This piece carries a toy jet's solar panel, lets it tilt at least 20 degrees any way, and leads two 0.6 mm wires down from it. Datum: the seat face in the fuselage, on the mast's axis.

**Below:** a 9.9 mm recess surrounds the seat. The bore is 7.2 mm with ribs leaving 6.86 mm over its first 4.5 mm, and a flat 3.05 mm from the axis toward the nose. It ends in an open rim, 7.3 mm across, 9 mm down. Space is free to 12.5 mm down.

**Above:** the panel's socket is centred 18 mm up. Its two side jaws follow an 8.8 mm sphere behind an 8.4 mm throat. Its mouth is 9.4 mm across, 2.8 mm below the centre. A pad at its rear, from 1.8 mm above the centre, has a stop face on each side, 1.5 mm behind the lines at 100 degrees from the nose.

A child pushes it in, and later pulls the panel off with about 30 N. 100,000 a year.

The panel must tilt freely but not wind up its wires, so the top is a ball with a stop. ABS is springy enough for the snaps. The mould parts front and rear, which forms the wire groove without a slide.

- **Ball:** 9 mm, so the jaws squeeze it by 0.2 mm. The groove runs deep here and leaves a 1.5 mm web at the front, about which the two sides spring. The groove's lips are cut back to 4.2 mm.
- **Horn:** 3 mm wide and 4 mm in radius, it passes the throat and then meets the pad.
- **Neck:** 5.9 mm allows about 26 degrees before the socket's mouth touches.
- **Groove:** 2.2 mm wide, for two wires side by side.
- **Foot:** a 7 mm spigot with a flat fits one way round. Two hooks, 3 mm wide and 1.1 mm thick, catch about 0.3 mm under the rim and take the pull.

CAD program (CadQuery, mm):

```python
"""Mast. Stands on its shoulder at z = 0."""

import math
import cadquery as cq

DRAFT = 1
PLAY = 0.2
LEAD_IN = 0.3
FAR = 70
MAST_SEAT_Z, MAST_D, MAST_CONE_Z, NECK_Z, NECK_D = 44, 9.4, 50.6, 54.6, 5.9
SPIGOT_D = 7
SPIGOT_LENGTH = 4.5
SPIGOT_FLAT = 3
SEAT_DEPTH, HOOK_W, HOOK_T, HOOK_BARB, HOOK_HEAD, HOOK_GAP = 9, 3, 1.1, 0.35, 1.6, 0.1  # two hooks on the spigot catch under its seat
BALL_Z = 62
BALL_D = 9
BALL_TOP = 3.7
BALL_BACK, BALL_WEB = 4.2, 1.5  # the groove's lips are cut back; the ball springs about the web in front of the groove
HORN_W = 3
HORN_R = 4
HORN_TOP = 4.5
GROOVE_W, GROOVE_BACK = 2.2, 1.9  # for the leads
SOCKET_RIM = -2.8


def tan(degrees):
    return math.tan(math.radians(degrees))


def spigot():
    """A straight peg with a lead-in and a flat on its nose side, which clocks it."""
    return (
        cq.Workplane("XY")
        .circle(SPIGOT_D / 2)
        .extrude(-SPIGOT_LENGTH)
        .faces("<Z")
        .chamfer(LEAD_IN)
        .intersect(cq.Workplane("XY", origin=(-SPIGOT_FLAT, 0, 0)).box(FAR, FAR, FAR, centered=(False, True, True)))
    )


def groove():
    """The way for the leads in the back of the mast; it goes deeper in the ball, whose sides spring."""
    front, rear = [GROOVE_W / 2 + s * BALL_D * tan(DRAFT) for s in (-1, 1)]
    centre, deep = BALL_Z - MAST_SEAT_Z, BALL_WEB - BALL_D / 2
    floor = [(-GROOVE_BACK, -FAR), (-GROOVE_BACK, centre + SOCKET_RIM - 0.4), (deep, centre - 1), (deep, centre + 1.8), (-GROOVE_BACK, centre + BALL_TOP), (-GROOVE_BACK, FAR)]
    side = cq.Workplane("XZ").polyline([*floor, (FAR, FAR), (FAR, -FAR)]).close().extrude(FAR, both=True)
    return (
        cq.Workplane("XY")
        .polyline([(-BALL_D, -front), (BALL_D, -rear), (BALL_D, rear), (-BALL_D, front)])
        .close()
        .extrude(FAR, both=True)
        .intersect(side)
    )


def horn():
    """The lug on the ball's brow that stops the panel's turn; it passes the socket's throat."""
    return (
        cq.Workplane("XY", origin=(0, 0, BALL_Z - MAST_SEAT_Z))
        .circle(HORN_R)
        .extrude(HORN_TOP)
        .intersect(cq.Workplane("XY", origin=(-GROOVE_BACK - FAR, 0, 0)).box(FAR, HORN_W, FAR, centered=(False, True, True)))
    )


def hook():
    """The right one of the two spring hooks under the spigot."""
    outer, catch = SPIGOT_D / 2, -SEAT_DEPTH - HOOK_GAP
    barb, end = (SPIGOT_D + PLAY) / 2 + HOOK_BARB, catch - HOOK_HEAD
    top = 1 - SPIGOT_LENGTH
    return (
        cq.Workplane("XZ")
        .polyline([(0, top), (outer, top), (outer, catch), (barb, catch), (barb, catch - 0.3), (outer - 0.2, end), (0, end)])
        .close()
        .revolve(360, (0, 0), (0, 1))
        .intersect(cq.Workplane("XY", origin=(0, outer - HOOK_T, 0)).box(HOOK_W, FAR, FAR, centered=(True, False, True)))
    )


r, centre = BALL_D / 2, BALL_Z - MAST_SEAT_Z
throat, crown = (NECK_D / 2, centre - math.sqrt(r * r - NECK_D ** 2 / 4)), (math.sqrt(r * r - BALL_TOP ** 2), centre + BALL_TOP)
right_hook = hook()

mast = (
    cq.Workplane("XZ")
    .moveTo(0, 0)
    .lineTo(MAST_D / 2, 0)
    .lineTo(MAST_D / 2, MAST_CONE_Z - MAST_SEAT_Z)
    .lineTo(NECK_D / 2, NECK_Z - MAST_SEAT_Z)
    .lineTo(*throat)
    .threePointArc((r, centre), crown)
    .lineTo(0, crown[1])
    .close()
    .revolve(360, (0, 0), (0, 1))
    .cut(cq.Workplane("XY", origin=(BALL_BACK + 1, 0, centre)).box(2, BALL_D, BALL_D))
    .union(horn())
    .union(spigot())
    .union(right_hook)
    .union(right_hook.mirror("XZ"))
    .cut(groove())
)

result = mast
```
